- Holds an ultrasonic distance sensor upright on a servo's arm, facing forward (-x). The servo turns it 90° each way at up to 600°/s.
- Datum: the servo axis at the arm's top face, z up.
- Arm: 2.2 mm holes at y = ±11. The screw on the axis has a 4 mm head, stands above the arm and must stay within reach.
- Sensor: 9 g; board 45 x 20.5 mm with its centre at z = 25, and M2 holes on 41 x 16.5 mm.
- On the board's front: two cans 16 mm in diameter and 12 mm long, at y = ±13; a crystal 11 x 4.6 mm, 3.5 mm high, 6.8 mm above centre; four soldered pins 2.5 mm below centre.
- On the board's back: the socket of these pins, which with its plug ends 9.6 mm behind the board's front face.
- Keep the turning parts within 30 mm of the axis.
- Yearly need: 5,000.

The load is only 9 g, so 2 mm clear acrylic is enough. The blank is laser-cut flat, then bent hot twice over one form.

The foot lies level on the arm, rises at 30° and then turns upright 9 mm ahead of the axis. Both bends have a 2 mm inside radius and leave about 2.4 mm flat between them. The bracket is 49 mm wide and 38 mm high, and its corners stay within about 26 mm of the axis.

The board screws to the back of the upright, and the cans look out through 16.4 mm holes. The crystal and the pins would hold the board off, so a window 14 mm wide joins the two holes and lets it lie flat. That leaves side strips only 3.3 mm wide at can height; the board, held at its four corners, bridges them.

The foot has two 2.4 mm holes for the arm and a 4.6 mm hole round the servo's centre screw. The sensor's socket and plug reach 2.6 mm past the axis, above that screw, so a straight screwdriver gets to it only with the sensor taken off; the bracket can stay on the arm.

The part in FreeCAD (millimetres):

```python
"""Ranger bracket."""

from math import radians, tan
import FreeCAD as App
import Part
from FreeCAD import Vector

SIDES = (-1, 1)  # left, right
M2_CLEAR = 2.4
M2_CLOSE = 2.2
HORN_HOLE_Y = 11
BRACKET_W, BRACKET_H, BRACKET_T, BRACKET_FRONT, BRACKET_BACK, BRACKET_R = 49, 38, 2, -9, 6, 4
RAMP_X, RAMP_ANGLE, BEND_R = -4, 30, 2  # the foot lies level on the horn, and rises from here to the upright
RAMP_RISE = (RAMP_X - BRACKET_FRONT) * tan(radians(RAMP_ANGLE))
HORN_ACCESS_D = 4.6
RANGER_RISE = 25
TRANSDUCER_D = 16
TRANSDUCER_PITCH = 26
TRANSDUCER_PLAY = 0.4
RANGER_HOLES = [(i * 20.5, j * 8.25) for i in SIDES for j in SIDES]
WINDOW_W, WINDOW_LOW, WINDOW_HIGH, WINDOW_R = 14, -4.5, 9.5, 1  # joins the bracket's two holes, for the crystal and the socket's soldered pins

inside, at_foot, at_upright = BRACKET_FRONT + BRACKET_T, tan(radians(RAMP_ANGLE / 2)), tan(radians(45 - RAMP_ANGLE / 2))
outer = [(BRACKET_FRONT, RAMP_RISE), (RAMP_X, 0)]
inner = [(RAMP_X + BRACKET_T * at_foot, BRACKET_T), (inside, RAMP_RISE + BRACKET_T * at_upright)]

section = [*outer, (BRACKET_BACK, 0), (BRACKET_BACK, BRACKET_T), *inner, (inside, BRACKET_H), (BRACKET_FRONT, BRACKET_H)]
points = [Vector(x, -BRACKET_W / 2, z) for x, z in section]
bracket = Part.Face(Part.makePolygon(points + points[:1])).extrude(Vector(0, BRACKET_W, 0))
for corners, radius in ((inner, BEND_R), (outer, BEND_R + BRACKET_T)):
    bends = [e for e in bracket.Edges
             if any(e.CenterOfMass.distanceToPoint(Vector(x, 0, z)) < 0.01 for x, z in corners)]
    bracket = bracket.makeFillet(radius, bends)

side_edges = [e for e in bracket.Edges if abs(abs(e.CenterOfMass.y) - BRACKET_W / 2) < 0.01]
bracket = bracket.makeFillet(BRACKET_R, [
    e for e in side_edges
    if e.CenterOfMass.z > BRACKET_H - 0.01 or e.CenterOfMass.x > BRACKET_BACK - 0.01
])


def upright_hole(diameter, y, z):
    return Part.makeCylinder(diameter / 2, BRACKET_T, Vector(BRACKET_FRONT, y, RANGER_RISE + z), Vector(1, 0, 0))


def foot_hole(diameter, y):
    return Part.makeCylinder(diameter / 2, BRACKET_T, Vector(0, y, 0))


window = Part.makeBox(BRACKET_T, WINDOW_W, WINDOW_HIGH - WINDOW_LOW,
                      Vector(BRACKET_FRONT, -WINDOW_W / 2, RANGER_RISE + WINDOW_LOW))
opening = window.multiFuse([
    upright_hole(TRANSDUCER_D + TRANSDUCER_PLAY, side * TRANSDUCER_PITCH / 2, 0) for side in SIDES
]).removeSplitter()
opening = opening.makeFillet(WINDOW_R, [
    e for e in opening.Edges
    if abs(e.CenterOfMass.x - (BRACKET_FRONT + BRACKET_T / 2)) < 0.01
    and abs(e.CenterOfMass.y) <= WINDOW_W / 2 + 0.01
])

bracket = bracket.cut(opening)
bracket = bracket.cut([upright_hole(M2_CLOSE, y, z) for y, z in RANGER_HOLES])
bracket = bracket.cut([foot_hole(HORN_ACCESS_D, 0)] + [foot_hole(M2_CLEAR, side * HORN_HOLE_Y) for side in SIDES])

result = bracket.removeSplitter()
Part.show(result)
```
